The elbow of our robot arm has two hollow covers, and each needs an end cap. Behind one cap sits a small radio computer; the other only needs to breathe. One design should do for both, eight a year.

Measure from the centre of the cover's end face, z outward.

- End face: 122 wide (x) and 146 high (y), its corners cut by 25. It has four 2.8 mm pilots at x = ±30, y = ±55, in a wall 10 mm thick, for 3.5 × 16 tapping screws. An opening in its middle, 76 wide and 86 high, leads into the cover; the air and the computer's cable pass through it.
- Computer: 56 × 76 × 24, to be stuck inside the cap, with the longer side upright. It must stay outside the end face.
- Aerial or vent plug: both fit a 6.5 mm hole and have a foot up to 14 mm across. The aerial's lead comes from the computer.

Expect sand, sun and the odd knock.

Eight a year rule out a mould, and columns inside a deep, rounded cap are slow to mill. So it is printed in PA12.

It is 116 × 146 with 42 mm corners, inside the cover's outline, and 40 deep with an 8 mm rounded edge. Walls are 4 mm and the roof 5. Stuck under the roof, the 24 mm computer ends 11 mm short of the end face.

The screws are only 16 long, so they can't start at the roof. Four columns, 16 across, run down to the end face, with 9 mm wells that seat the heads 6 mm above it. That leaves 10 mm of screw for the 10 mm wall. The columns clear the computer by 9 mm.

The 6.5 mm hole is at x = 42, y = 25, beside the computer. There the aerial's foot still stands on the flat of the roof, and the same hole takes the vent plug.

The model, in build123d:

```python
"""Pod cap. A black end cap; the arm's computer lies behind the lower one."""

from build123d import *

LINK_AF = 122
POD_HEIGHT = 146
POD_CAP = 40
POD_SCREW = (30, 55)
AERIALS = [(42, 25)]
DOWN = (Align.CENTER, Align.CENTER, Align.MAX)


def spots(points, z, down=False):
    return [Pos(x, y, z) * Rot(180 * down, 0, 0) for x, y in points]


def grid(x, y):
    return [(i * x, j * y) for i in (-1, 1) for j in (-1, 1)]


def drill(places, diameter, depth):
    with Locations(*places):
        Cylinder(diameter / 2, depth, align=DOWN, mode=Mode.SUBTRACT)


with BuildPart() as part:
    with BuildSketch():
        RectangleRounded(LINK_AF - 6, POD_HEIGHT, 42)
    extrude(amount=POD_CAP)
    fillet(part.edges().group_by(Axis.Z)[-1], 8)
    with BuildSketch():
        RectangleRounded(LINK_AF - 14, POD_HEIGHT - 8, 38)
        with Locations(*grid(*POD_SCREW)):
            Circle(8, mode=Mode.SUBTRACT)
    extrude(amount=POD_CAP - 5, mode=Mode.SUBTRACT)
    drill(spots(grid(*POD_SCREW), POD_CAP), 4, POD_CAP)
    drill(spots(grid(*POD_SCREW), POD_CAP), 9, POD_CAP - 6)
    drill(spots(AERIALS, POD_CAP), 6.5, 5)  # for the aerial, or a vent

result = part.part
```
